Part: the arm of a battery changer that rides up and down a mast and carries a horizontal reach axis. Datum: the waiting gripper's face and axis; x toward the aircraft, z up.

- Mast carriage, behind: M3 threads only 3.5 deep, on 20 x 20 about x -118.5, z -26.
- Lift nut's bracket, behind: two M4 at x -165.5 ±8, z -3.
- Reach rail, in front: 12 wide, x -108 to 277, z 17, M3 holes every 25 from x -90.5.
- Reach motor's bracket, in front: M4 threads at x -139, z 5 and 29.
- Screw's end support, in front: x 277 to 289, z 17; two 2.9 tapping screws enter it from behind at x 283, z 6 and 28.
- Pack shelf, behind: two M4 at x 70 and 120, z 4.
- The bridge below must stop it after 126 of descent; its top is then 51 under the datum.
- Roof: 45 above datum at x -156, 40 at x -181. The arm can rise 3.

Gripper and pack, about 0.8 kg, run out to x 250, 92 in front of the arm. The lift pushes 250 N at most. 60 a year.

Everything bolts to two parallel faces, so one 10 mm plate of 6061 does it: laser-cut, drilled, tapped and anodised.

The long part is 40 mm high. With 0.8 kg at full reach, 369 mm from the mast carriage, it sags about 0.04 mm; twisting by the offset load adds roughly 0.1 mm at the gripper. Both are small beside the play a pack has in its bay.

At the mast the plate drops to a heel 51 mm below the datum. It gives the carriage's four screws their place, and its lower edge lands on the bridge as the stop.

The upper rear corner is cut off at a slant. Left square, it would touch the roof at the top of the stroke.

The carriage's threads are shallow. Its countersunk M3 x 12 screws are sunk 1 mm, so they enter by 3 mm and don't bottom. Seven M3 threads hold the rail.

The part in OpenSCAD (millimetres):

```openscad
// Boom.
// Rides on the mast and carries the reach; its heel is the lower stop.

$fn = 96;
eps = 0.01;

LEFT = [-90, 0, 0];  // turns +z to +y
RIGHT = [90, 0, 0];  // turns +z to -y
SIDES = [1, -1];
CLEAR = [[2, 2.4], [3, 3.4], [4, 4.5], [5, 5.5], [6, 6.6]];  // ISO 273 clearance holes
SLIDE_TRAVEL = 900;
LINK_L = 300;
LINK_ANGLE = 58;
LINK_STOWED = 10;
STOW_X = -SLIDE_TRAVEL - LINK_L * (cos(LINK_STOWED) - cos(LINK_ANGLE));
STOW_Z = LINK_L * (sin(LINK_STOWED) - sin(LINK_ANGLE));
FRAME_Z = 344;
FRAME_T = 6;
DECK_T = 1.5;
DECK_Z = FRAME_Z + FRAME_T + DECK_T;
DRONE_X = 737;
PACK_AT = [-97, 0, 168];
REACH = 335;
SELECT = 126;
OVERRUN = 3;
GRIP_X = DRONE_X + PACK_AT[0] + STOW_X - REACH;
GRIP_Z = DECK_Z + PACK_AT[2] + STOW_Z;
SHELF_SCREWS = [[70, 4], [120, 4]];
BRIDGE_Z = 130;
BRIDGE_T = 10;
MAST_X = -850;
MINI_HOLES = 10;
BLOCK_SCREW_SUNK = 1;  // below the boom's face, so that the screws enter the block by 3
BOOM_Y = 92;
BOOM_T = 10;
BOOM_X = [-181, 290];
HEEL_X = -95;
REACH_Z = 17;
REACH_BLOCK_X = -85;
HEAD_L = 48;
SELECT_BLOCK_Z = -26;
SELECT_SCREW_X = -897;
SELECT_NUT_Z = -30;
REACH_RAIL_SCREWS = [for (k = [2:2:14]) -90.5 + 25 * k];
MOTOR_ANGLE_X = REACH_BLOCK_X - HEAD_L / 2;
END_BLOCK_X = REACH_BLOCK_X + HEAD_L / 2 + REACH + OVERRUN;

heel = BRIDGE_Z + BRIDGE_T + SELECT - GRIP_Z;
low = REACH_Z - 20;
high = REACH_Z + 20;

// Holes in the boom, as [x, z]
nut_x = SELECT_SCREW_X - GRIP_X;
block_holes = corners(MINI_HOLES, MINI_HOLES, [MAST_X - GRIP_X, SELECT_BLOCK_Z]);
motor_holes = [for (s = SIDES) [MOTOR_ANGLE_X - 30, REACH_Z + s * 12]];
nut_holes = [for (s = SIDES) [nut_x + s * 8, SELECT_NUT_Z + 27]];
end_holes = [for (s = SIDES) [END_BLOCK_X + 6, REACH_Z + s * 11]];

function corners(x, y, at = [0, 0]) =
    [for (a = SIDES, b = SIDES) [at[0] + a * x, at[1] + b * y]];

function unit(v) = v / norm(v);

// The arc of radius r that rounds corner p between its neighbours a and b.
function arc(a, p, b, r, steps = 24) =
    let (
        u = unit(a - p),
        v = unit(b - p),
        half = acos(u * v) / 2,
        centre = p + unit(u + v) * r / sin(half),
        from = p + u * r / tan(half) - centre,
        start = atan2(from[1], from[0]),
        sweep = sign(u[1] * v[0] - u[0] * v[1]) * (180 - 2 * half)
    )
    [for (i = [0:steps])
        let (t = start + sweep * i / steps)
        centre + r * [cos(t), sin(t)]];

// A face through corners [x, y, radius].
module rounded(points) {
    n = len(points);
    xy = [for (p = points) [p[0], p[1]]];
    polygon([for (i = [0:n - 1])
        each arc(xy[(i + n - 1) % n], xy[i], xy[(i + 1) % n], points[i][2])]);
}

// Holes through the boom.
module drill(d, points) {
    for (p = points)
        translate([p[0], BOOM_Y - eps, p[1]])
            rotate(LEFT)
                cylinder(d = d, h = BOOM_T + 2 * eps);
}

// For an ISO 10642 head, flush or sunk so deep, from the face at y.
module countersink(size, points, y, way, sunk = 0) {
    depth = 1.12 * size + sunk;
    drill(lookup(size, CLEAR), points);
    for (p = points)
        translate([p[0], y, p[1]])
            rotate(way)
                translate([0, 0, -eps])
                    cylinder(r1 = depth + 0.05 + eps, r2 = 0.05, h = depth + eps);
}

module boom() {
    difference() {
        translate([0, BOOM_Y + BOOM_T, 0])
            rotate([90, 0, 0])
                linear_extrude(BOOM_T)
                    rounded([
                        [BOOM_X[0], heel, 4],
                        [HEEL_X, heel, 4],
                        [HEEL_X, low, 10],
                        [BOOM_X[1], low, 3],
                        [BOOM_X[1], high, 3],
                        [BOOM_X[0] + 25, high, 10],
                        [BOOM_X[0], 5, 10]
                    ]);
        countersink(3, block_holes, BOOM_Y, LEFT, BLOCK_SCREW_SUNK);
        countersink(4, motor_holes, BOOM_Y + BOOM_T, RIGHT);
        drill(4, concat(nut_holes, SHELF_SCREWS));
        drill(lookup(3, CLEAR), end_holes);
        drill(3, [for (x = REACH_RAIL_SCREWS) [x, REACH_Z]]);
    }
}

boom();
```
